Four of these stand under each bath bench, on wet enamel or tile, and must not slip or mark it.

The leg is a 28 mm tube with a 1.3 mm wall that leans 5.4° from upright. Take the point where its axis meets the floor as datum. A 28 mm steel washer, 2.5 mm thick with a 15 mm hole, lies under the tube's end; its underside is 8 mm up the axis. The tube has open holes higher up, so water runs down inside it.

Load is up to 1,100 N on one leg. The foot must stay on when the bench is lifted, yet a user has to be able to turn it by hand on the tube: some height settings twist the leg by 38°, and the foot must then be set flat again. Soap, bath oil and cleaners reach it daily. Yearly need: 120,000.

EPDM rubber grips wet surfaces and stands soap and cleaners. Bath oil can swell it, so that needs a test. The foot is compression moulded along its bore.

The sole is slanted 5.4° to the bore, so it lies flat under the leaning leg. Its 52 mm contact face, less two tread grooves and a shallow centre recess, leaves about 1,230 mm². At 1,100 N that is 0.9 MPa. The flange spreads to 54 mm above it.

The 26.8 mm bore stretches 1.2 mm over the tube and grips it for about 32 mm. That holds the foot on, and it can still be twisted by hand. The neck wall is 3.6 mm at the top and thickens to about 6 mm at the flange.

The 8 mm floor sits under the washer, which spreads the load to about 2.5 MPa; the bare tube end would press with about 10 MPa and cut in. A 4 mm hole through the floor lets the water out when the foot is lifted.

The slanted sole does mean that the user must turn the foot after twisting the leg.

CAD program (CadQuery, mm):

```python
"""Foot. The neck follows the leg; the flange is slanted to lie flat on the floor."""

from math import acos, cos, degrees, radians
import cadquery as cq

SPLAY_X, SPLAY_Y = 2, 5
LEG_TILT = acos(cos(radians(SPLAY_X)) * cos(radians(SPLAY_Y)))
FOOT_D, FOOT_NECK, FOOT_HEIGHT, FOOT_FLANGE, FOOT_FLOOR, FOOT_BORE = 54, 34, 43, 11, 8, 26.8
SOLE_R, SOLE_CHAMFER = 26, 3
WEEP_D = 4


def turned(*points):
    """A body of revolution about z through (r, z) points."""
    return cq.Workplane("XZ").polyline(points).close().revolve(360, (0, 0), (0, 1))


r, neck = FOOT_D / 2, FOOT_NECK / 2
flange = (
    turned((0, 2), (8, 2), (9, 0), (SOLE_R, 0), (r, SOLE_CHAMFER), (r - 0.5, FOOT_FLANGE - 2), (neck - 2, FOOT_FLANGE + 2), (0, FOOT_FLANGE + 2))
    .edges(cq.selectors.RadiusNthSelector(-2))
    .fillet(3)
)
for ring in (14, 20):  # tread
    flange = flange.cut(turned((ring - 1.5, 0), (ring + 1.5, 0), (ring + 1, 2.5), (ring - 1, 2.5)))

foot = (
    flange.rotate((0, 0, 0), (0, 1, 0), degrees(LEG_TILT))
    .union(turned((0, 6), (neck + 3, 6), (neck, FOOT_HEIGHT), (0, FOOT_HEIGHT)))
    .edges()
    .filter(lambda e: e.geomType() == "BSPLINE" or e.Center().z > FOOT_HEIGHT - 0.01)
    .fillet(2)
)

# the weep hole lets out the water that runs in at the height holes
result = (
    foot.faces(">Z")
    .workplane(origin=(0, 0, FOOT_HEIGHT))
    .cboreHole(WEEP_D, FOOT_BORE, FOOT_HEIGHT - FOOT_FLOOR)
)
```
